This piece closes the lower end of an upright servo motor and joins it to a gearbox. All heights are from the gearbox's seat, which has a 180 mm bore 5 mm deep, four M12 threads on a 215 mm circle, and an O-ring groove reaching out to 189 mm; below it lies an oily hollow 152 mm across and 64 mm deep. The piece holds a 50 × 80 × 16 mm ball bearing from −4 to 12 mm, and under it two 50 × 72 × 8 mm shaft seals with grease between them, fitted from below. On top stands the motor's housing, of 164 mm bore, pulled down by four M5 screws at 54 and 83 mm from the centre planes, repeated each quarter turn. The pinion loads the bearing with 4.0 kN at peak. Make 200 a year.

Everything that must run true here is round and on one axis: spigot, bearing seat, seal seat and housing pilot. So I turn it from 6061-T6 bar, then mill and drill the square.

The square is 192 mm, which covers the O-ring groove with 1.5 mm to spare, and its corners are cut on a 250 mm circle. It is 11 mm thick, which gives the M5 screws a thread through the full plate.

The bearing sits at the level of plate and spigot, where the metal runs out to 164 mm or more, so the 4.0 kN meets a stiff ring. Its seat is 0.025 mm tight when cold. Warm aluminium gives that up, so creep of the outer ring is to be tested. A 3 mm shoulder below it, open to 66 mm, parts bearing and seals.

The seals hang in a hub 90 mm across that reaches down to −27 mm. Its pocket is 20 mm deep for 16 mm of seals, and the 4 mm between them holds the grease. A 3 mm pilot on top centres the housing.

The model, in CadQuery:

```python
"""Motor flange."""

import math
import cadquery as cq

CLEARANCE = {3: 3.4, 4: 4.5, 5: 5.5, 6: 6.6, 8: 9, 12: 13.5, 14: 15.5, 16: 17.5}
LEAD_IN = 0.8
PILOT_PLAY = 0.16  # on diameter, of spigot and pilot in their bores
RING_TIGHT = 0.025
FLANGE_SIDE, FLANGE_T, FLANGE_CORNER_D = 192, 11, 250
MOTOR_SPIGOT_D, MOTOR_SPIGOT_H, MOTOR_SCREW_R = 180, 4, 107.5  # IEC 60072 flange FF215
FLANGE_HUB_D, FLANGE_HUB_Z, FLANGE_LIP_D, PILOT_H = 90, -27, 66, 3
HOUSING_BORE = 164
TIE_AT = (-54, -83)
FRONT_BEARING = (50, 80, 16)
MOTOR_SEAL = (50, 72, 8)
FRONT_BEARING_Z = -4
MOTOR_SEAL_Z = -7


def polar(r, angle):
    return r * math.cos(math.radians(angle)), r * math.sin(math.radians(angle))


def circle_of(r, count, start=0):
    return [polar(r, start + 360 / count * k) for k in range(count)]


def pinwheel(x, y):
    return [(x, y), (-y, x), (-x, -y), (y, -x)]


def round_piece(*points):
    """Revolved about Z; points are (r, z)."""
    return cq.Workplane("XZ").polyline(points).close().revolve(360, (0, 0), (0, 1))


MOTOR_HOLES = circle_of(MOTOR_SCREW_R, 4, 45)
TIE_HOLES = pinwheel(*TIE_AT)

spigot_r, pilot_r, top = (MOTOR_SPIGOT_D - PILOT_PLAY) / 2, (HOUSING_BORE - PILOT_PLAY) / 2, FLANGE_T + PILOT_H
bearing_r, seal_r, lip_r = (FRONT_BEARING[1] - RING_TIGHT) / 2, MOTOR_SEAL[1] / 2, FLANGE_LIP_D / 2

plate = (
    cq.Workplane("XY")
    .rect(FLANGE_SIDE, FLANGE_SIDE)
    .extrude(FLANGE_T)
    .intersect(cq.Workplane("XY").circle(FLANGE_CORNER_D / 2).extrude(FLANGE_T))
)

hub = round_piece(
    (0, FLANGE_HUB_Z),
    (FLANGE_HUB_D / 2, FLANGE_HUB_Z),
    (FLANGE_HUB_D / 2, -MOTOR_SPIGOT_H),
    (spigot_r - LEAD_IN, -MOTOR_SPIGOT_H),
    (spigot_r, -MOTOR_SPIGOT_H + LEAD_IN),
    (spigot_r, 1),
    (pilot_r, 1),
    (pilot_r, top - LEAD_IN),
    (pilot_r - LEAD_IN, top),
    (0, top),
)

# two seals go in from outside, with grease between them
bore = round_piece(
    (0, FLANGE_HUB_Z),
    (seal_r + 0.5, FLANGE_HUB_Z),
    (seal_r, FLANGE_HUB_Z + 0.5),
    (seal_r, MOTOR_SEAL_Z),
    (lip_r, MOTOR_SEAL_Z),
    (lip_r, FRONT_BEARING_Z),
    (bearing_r, FRONT_BEARING_Z),
    (bearing_r, top - 0.5),
    (bearing_r + 0.5, top),
    (0, top),
)

flange = (
    plate.union(hub)
    .cut(bore)
    .copyWorkplane(cq.Workplane("XY", origin=(0, 0, FLANGE_T)))
    .pushPoints(MOTOR_HOLES)
    .hole(CLEARANCE[12])
    .pushPoints(TIE_HOLES)
    .cskHole(5, 6, 90)
)

result = flange
```
